At the elbow end of a welding robot's cast aluminium arm, nine M8 screws hold the joint's output in a round well, 85 mm across and 10 mm deep. Their heads end 0.4 mm below the flat floor round the well. That floor reaches out to a wall 55 mm from the joint's axis. The well needs a cover against spatter and grinding dust. A grease drain plug sits at the well's centre, so service staff take the cover off with hand tools and put it back. It carries no load beyond knocks. Yearly need: 400.

The screw heads stay below the floor, so a flat disc is enough and nothing has to be formed. It is laser-cut from 2.5 mm aluminium 5052 sheet, which doesn't rust where paint gets chipped.

The diameter is 108 mm. That leaves at least 1 mm to the wall and laps the floor by 11.5 mm beyond the well.

Three M3 countersunk screws hold it on a 96 mm circle. Their centres lie 5.5 mm outside the well's edge, so the threads have metal round them, and 6 mm inside the disc's rim. The countersinks are 6.7 mm across and 1.7 mm deep, so the heads lie flush and 0.8 mm of straight hole remains under them. With three screws the cover comes off quickly for the drain plug.

The part in CadQuery (millimetres):

```python
"""Elbow hub cover."""

import cadquery as cq

CLEARANCE = {3: 3.4, 4: 4.5, 5: 5.5, 6: 6.6, 8: 9, 10: 11, 12: 13.5}
SUNK_HEAD = 2.24  # head diameter over thread diameter
HUB_COVER_T, HUB_COVER_DS = 2.5, (138, 108)

d = HUB_COVER_DS[1]

result = (
    cq.Workplane("XY")
    .circle(d / 2)
    .extrude(HUB_COVER_T)
    .faces(">Z")
    .workplane()
    .polarArray((d - 12) / 2, 80, 360, 3)
    .cskHole(CLEARANCE[3], SUNK_HEAD * 3, 90)
)
```
